Two hangers carry a drone's spray lance under its body, and their lower ends need a tie so that they lean together when the bar meets an obstacle. Let the middle between the hangers be zero. At 92 mm ahead and 92 mm behind it, a clamp 36 mm wide and 8 mm long shows a flat underside with two M3 screws, 14 mm to either side of the centre line. The screws are 25 mm long and pass through this tie first, which may use up to 3 mm of them. A head-on knock of 50 N runs along the lance. Weight counts, the place is wet, and 60 are needed in a year.

The undersides of both clamps lie in one plane, so a flat plate is enough. I rout it from 2 mm phenolic laminate, which is light, cheap and does not rust.

The plate is 196 mm long and 38 mm wide, 1 mm past the clamps on each side. That leaves 6 mm from the screws' centres to the plate's ends. The screw holes are 3.4 mm.

Two slots, 70 x 18 mm, take out the middle and save weight. What remains is a 10 mm strip along each edge and a 14 mm bridge between the slots, which keeps the strips working together. If the plate took the whole 50 N, the strips' 40 mm² would see 1.3 MPa. Stiffness in its own plane matters here, not strength.

The model, in FreeCAD:

```python
"""Keel plate."""

import FreeCAD as App
import Part
from FreeCAD import Vector

CLEAR = {3: 3.4, 4: 4.5, 5: 5.5, 6: 6.6}
HANGER_X = 92
CLAMP_W = 36
CLAMP_BOLTS = 28
CHEEK_T = 2


def grid(w, h, x=0, y=0):
    return [(x + i * w / 2, y + j * h / 2) for i in (-1, 1) for j in (-1, 1)]


def slot(length, width, x):
    r = width / 2
    c = length / 2 - r
    a, b = Vector(x - c, -r, 0), Vector(x + c, -r, 0)
    d, e = Vector(x + c, r, 0), Vector(x - c, r, 0)
    wire = Part.Wire([
        Part.LineSegment(a, b).toShape(),
        Part.Arc(b, Vector(x + c + r, 0, 0), d).toShape(),
        Part.LineSegment(d, e).toShape(),
        Part.Arc(e, Vector(x - c - r, 0, 0), a).toShape(),
    ])
    return Part.Face(wire).extrude(Vector(0, 0, CHEEK_T))


length = 2 * HANGER_X + 12
width = CLAMP_W + 2
keel = Part.makeBox(length, width, CHEEK_T, Vector(-length / 2, -width / 2, 0))
corners = [e for e in keel.Edges if e.BoundBox.ZLength > CHEEK_T / 2]
keel = keel.makeFillet(4, corners)

cuts = [slot(70, 18, x) for x in (-42, 42)]
for x, y in grid(2 * HANGER_X, CLAMP_BOLTS):
    cuts.append(Part.makeCylinder(CLEAR[3] / 2, CHEEK_T, Vector(x, y, 0)))
keel = keel.cut(cuts)

result = keel
Part.show(result)
```
